Each end wall of a small vane actuator has a shaft O-ring behind a seat 16 H7 and 1.2 mm deep, and a ring in that seat must form the O-ring's chamber-side wall and stop air at 6.5 bar from creeping round the 10 mm shaft from one side of the vane to the other. The shaft swings 90° at a mean of 1,290 degrees a second, a rubber vane seal wipes across the ring's face, and the unit must work from +5 °C. Two go into each actuator, 2,000 a year.

Air must not pass at the shaft, yet a hard ring that touches a fast shaft would score it. PTFE can touch and slide, so the ring closes right down on the hub.

The press fit does the closing. The rim is 16.1 mm for the 16 seat and the bore 10.04; pushed in, the rim gives up 0.1 and the bore shrinks onto the shaft. Both are held to js8 limits about their sizes, since their difference decides the contact. The bore closes by about 1.13 times what the rim gives up, so the drawn sizes grip the shaft by 0.07. The loosest limits grip too: a 16.087 rim in a 16.018 seat gives up 0.069, which closes a 10.054 bore to 9.976, a grip of 0.024. A bore drawn at 10.08 would grip by 0.03 at its drawn size, but at the same limits it could be 10.094, close only to 10.016 and let air through. The smaller bore also drags more, so the actuator's torque is still to be measured with the tightest rings, warm. PTFE shrinks more than aluminium: from 20 to 5 °C it loses about 16 × 0.00011 × 15 = 0.026 mm of the press. Its crystals also change form near 19 °C, which takes about 0.3 % more, or 0.048 mm. Together that is 0.074, more than the 0.069 of the loosest fit, so a ring sized at room temperature can come loose in the cold. Rim and bore must therefore be measured at 15 °C, below that change; from there to 5 °C only 0.018 is lost, and a new ring stays tight. But PTFE creeps under a lasting press. At 20 °C the loosest ring so measured is pressed by 0.069 + 0.048 + 0.009 = 0.126 mm, and cooling to 5 °C takes 0.074 of that, so creep may take no more than about 0.05. Whether it takes more is still to be tested: an actuator with the loosest rings must stand warm for some weeks, then be checked at 5 °C and 6.5 bar for air that passes from one side of the vane to the other.

The ring is 1.2 thick and lies flush. Its chamber face keeps sharp edges, because a chamfer would open a path under the vane seal. Only the back of the rim is chamfered, by 0.3, to enter the seat. It is turned and bored from rod in one chucking.

The model, in FreeCAD:

```python
"""Shoulder seal. A ring at its free size. The face z = 0 looks into the chamber and has sharp edges; the back is chamfered to enter its seat."""

import FreeCAD as App
import Part
from FreeCAD import Vector

LEAD_IN = 0.3
HUB_D = 10
SHOULDER_SEAT_D, SHOULDER_SEAL_T, SHOULDER_SEAL_TIGHT, SHOULDER_SEAL_PLAY = 16, 1.2, 0.1, 0.04  # even the loosest press closes this play

seal = Part.makeCylinder((SHOULDER_SEAT_D + SHOULDER_SEAL_TIGHT) / 2, SHOULDER_SEAL_T)
back_edges = [e for e in seal.Edges if e.CenterOfMass.z > SHOULDER_SEAL_T - 0.01]
seal = seal.makeChamfer(LEAD_IN, back_edges)
seal = seal.cut(Part.makeCylinder((HUB_D + SHOULDER_SEAL_PLAY) / 2, SHOULDER_SEAL_T + 2, Vector(0, 0, -1)))

result = seal
Part.show(result)
```
